Eight of these form the open drum of a soil-firming reel behind a cultivator; with four such reels on a machine, that makes 4,800 a year.

The drum is about 300 mm across. Four plates carry the blades, at 400 and 1,200 mm to each side of the drum's middle. The plates' slots are open at the rim, start 117.4 mm from the axis, and will be cut to suit your section. The hangers' inner faces are 1,235 mm from the middle, so stay inside them.

The soil turns the drum at up to 12 km/h. It should crush clods and roll smoothly, without a thump as each blade lands. A stone may put the reel's whole 2.5 kN on one blade, halfway between two plates.

Rolling smoothly is what shapes this piece. Eight straight bars would land one after another along their full length. I wind each one round the drum's axis by 30 degrees a metre. Over 2,440 mm that is 73 degrees, more than the 45 degrees between blades, so the next one touches before the last has left.

The bar is 35 x 5 mm and stands on edge, pointing outward from the axis. Its narrow edge breaks clods, and its depth takes the stone: with fixed ends, 2.5 kN on an 800 mm bay gives 250 N·m, or 245 MPa in S355. Laid flat, the same bar would see seven times as much and fold.

It spans radii from 117.5 to 152.5 mm, so the drum is 305 mm across. The ends stand 20 mm past the middle of the end plates, which leaves room for welds and 15 mm to the hangers. Blanks are cut by laser, twisted in the press, welded into the plates and painted.

The model, in FreeCAD:

```python
"""Long blade."""

import FreeCAD as App
import Part
from FreeCAD import Vector

LONG_REEL = 2500
BLADE = (5, 35)
BLADE_RADIUS = 135
TWIST = 30
REEL_INSET = 50


def blade_length(reel):
    return reel - 2 * REEL_INSET + 40


width = BLADE[1]
thick = BLADE[0]
length = blade_length(LONG_REEL)
offset = 0

x0, x1 = BLADE_RADIUS - width / 2, BLADE_RADIUS + width / 2
y0, y1 = offset - thick / 2, offset + thick / 2
profile = Part.makePolygon([
    Vector(x0, y0, 0),
    Vector(x1, y0, 0),
    Vector(x1, y1, 0),
    Vector(x0, y1, 0),
    Vector(x0, y0, 0),
])

# The straight spine carries the section, the helix turns it
spine = Part.Wire(Part.makeLine(Vector(0, 0, 0), Vector(0, 0, length)))
pitch = 360 * 1000 / TWIST
helix = Part.Wire(Part.makeHelix(pitch, length, 1))

sweep = Part.BRepOffsetAPI.MakePipeShell(spine)
sweep.setAuxiliarySpine(helix, True, 0)
sweep.add(profile)
sweep.build()
sweep.makeSolid()

result = sweep.shape()
result.Placement = App.Placement(
    Vector(0, 0, -length / 2),
    App.Rotation(Vector(0, 0, 1), -TWIST * length / 2 / 1000),
)
Part.show(result)
```
